Small electronic units ride on flat plates beside a drone's legs. This part joins such a plate to a leg: it is screwed to the plate on the bench, and a second clamp half then closes it round the leg. Datum: the leg's axis.

- Leg: round tube, 18 mm, which must not be drilled
- Second half: 38 mm wide, ends 0.4 mm short of the axis. Its M4 × 20 bolts lie 14 mm either side, with their heads seated 12 mm beyond the axis.
- Plate: flat, 2 mm thick, 12 mm from the axis on the near side. It has two 3.4 mm holes on a diagonal, ±14 mm across and ±7 mm along the leg, for M3 × 8 screws. It covers the back of this part, so no nut can be reached there.
- Load: one unit of about 0.16 kg hangs 75 mm to the side; at 8 g that is about 1 N m
- 90 a year

The plate hides the back, so all four threads are in the part itself. That asks for solid metal, and the section is constant, so it is milled lying flat from 6061.

The block is 38 mm wide and 11.6 mm high, with half an 18 mm bore. It stops 0.4 mm short of the axis, which leaves 0.8 mm between the halves for the bolts to squeeze. Behind the tube 3 mm of metal remains.

The M4 bolts reach 7.6 mm into their threads. The M3 threads sit 7 mm further along the leg, one up and one down, so 3.5 mm of metal separates them from the M4. That needs a length of 22 mm, which also steadies the clamp on the leg.

The diagonal puts the plate screws 31 mm apart. The unit's 1 N m then loads each with about 32 N sideways, which the friction under their heads can hold.

CAD program (OpenSCAD, mm):

```openscad
// Strut saddle.

$fn = 96;

STRUT_D = 18;
GRIP_W = 38;
GRIP_H = 12;
GRIP_GAP = 0.8;
GRIP_SCREW = 14;
// the tapped halves that are screwed to the side plates beforehand
SADDLE_T = 22;
SADDLE_SCREW_Z = 7;

GRIP_R = 1;
eps = 0.01;

// hole along +y
module drill(point, d, depth) {
    translate(point)
        rotate([-90, 0, 0])
            cylinder(d = d, h = depth + eps);
}

module grip_section() {
    difference() {
        translate([0, (GRIP_H + GRIP_GAP / 2) / 2])
            offset(r = GRIP_R)
                square([GRIP_W - 2 * GRIP_R, GRIP_H - GRIP_GAP / 2 - 2 * GRIP_R], center = true);
        circle(d = STRUT_D);
    }
}

difference() {
    linear_extrude(height = SADDLE_T, center = true)
        grip_section();
    for (s = [-1, 1]) {
        drill([s * GRIP_SCREW, 0, 0], 4, GRIP_H);
        drill([s * GRIP_SCREW, 0, s * SADDLE_SCREW_Z], 3, GRIP_H);
    }
}
```
